This shelf carries the electronics in the foam pod of a small drone and braces the frame that holds the battery's socket. Its underside is at z 65, with y measured aft from the nose tip. The socket frame stands at y 231 to 234 with a notch 16.2 mm wide; plugging in the battery pushes it aft with up to 60 N. A second frame, at y 283 to 285, has a slot 56.2 mm wide and 2.15 mm high. A board stack bolts on with M2 screws on a 20 mm square centred at y 334, and two battery leads rise to it at y 357. A light board, 23 × 24 mm, sits at y 388 and a receiver, 19 × 12 mm, at y 268. The pod's outside is 82 mm wide at y 305 and about 40 mm at y 405, with 7 mm walls that can be grooved. We build 3,000 a year.

Foam can't hold screws or take the push of a plug, so the shelf is 2 mm plywood. It is flat, and a laser cuts it without tooling.

It runs from y 231 to 406 and is 77 mm across at its widest, so its edges enter grooves in the pod's walls. In front, a tongue 16 mm wide fits the socket frame's notch. Behind the notch the tongue widens to 28 mm, and these shoulders take the plug's push: 60 N on about 20 mm² is 3 MPa. At the second frame the shelf is 56 mm wide, to pass the slot; behind it, it widens to 77 mm and stops against the frame's rear face.

Four 2.3 mm holes take the M2 screws. A 28 × 16 mm window lets the battery leads up to the stack. The other windows and slots save weight.

The part in build123d (millimetres):

```python
"""Rear tray."""

from build123d import *

PLY = 2
REAR_TRAY_Z = 65
FRAME_Y = 283
SOCKET_FRAME_Y, SOCKET_TAB = 231, 8  # the socket frame's front face, and half the width of the tongue that enters its notch
SOCKET_PLY = 3
STACK_Y = 334
STACK_HOLES = 20
POWER_INLETS = [(0, 23), (-10, 23)]
RECEIVER_Y = 268


def outline(points, radius=0.0):
    """A flat face through corner points, its corners rounded."""
    if sum(a[0] * b[1] - a[1] * b[0] for a, b in zip(points, [*points[1:], points[0]])) < 0:
        points = points[::-1]
    face = Face(Wire.make_polygon(points))
    return face.fillet_2d(radius, face.vertices()) if radius else face


def both(half):
    """The outline of which half, from the centre line and back to it, is given."""
    return [*half, *[(-u, v) for u, v in half[::-1] if u]]


def rear_tray_outline():
    """Its tongue reaches forward through the pod's frame to brace the battery socket."""
    y, front = FRAME_Y + PLY, SOCKET_FRAME_Y + SOCKET_PLY
    return outline(both([(SOCKET_TAB, SOCKET_FRAME_Y), (SOCKET_TAB, front), (14, front), (14, 272), (28, FRAME_Y), (28, y), (38.5, y), (31.5, 345), (18, 396), (13, 403), (6, 406)]))


def stack_holes():
    return [(x * STACK_HOLES / 2, STACK_Y + y * STACK_HOLES / 2) for x in (-1, 1) for y in (-1, 1)]


with BuildPart() as tray:
    with BuildSketch(Plane.XY.offset(REAR_TRAY_Z)):
        add(rear_tray_outline())
        with Locations((0, 303)):
            RectangleRounded(30, 24, 3, mode=Mode.SUBTRACT)
        with Locations((0, RECEIVER_Y - 19)):
            RectangleRounded(16, 20, 3, mode=Mode.SUBTRACT)
        with Locations((0, STACK_Y + POWER_INLETS[0][1] + 2)):
            RectangleRounded(28, 16, 3, mode=Mode.SUBTRACT)  # the battery's wires come up here
        for x, y in ((26, 303), (23, 327)):
            with Locations((x, y), (-x, y)):
                SlotOverall(16, 6, rotation=90, mode=Mode.SUBTRACT)
        with Locations(*stack_holes()):
            Circle(1.15, mode=Mode.SUBTRACT)
    extrude(amount=PLY)

result = tray.part
```
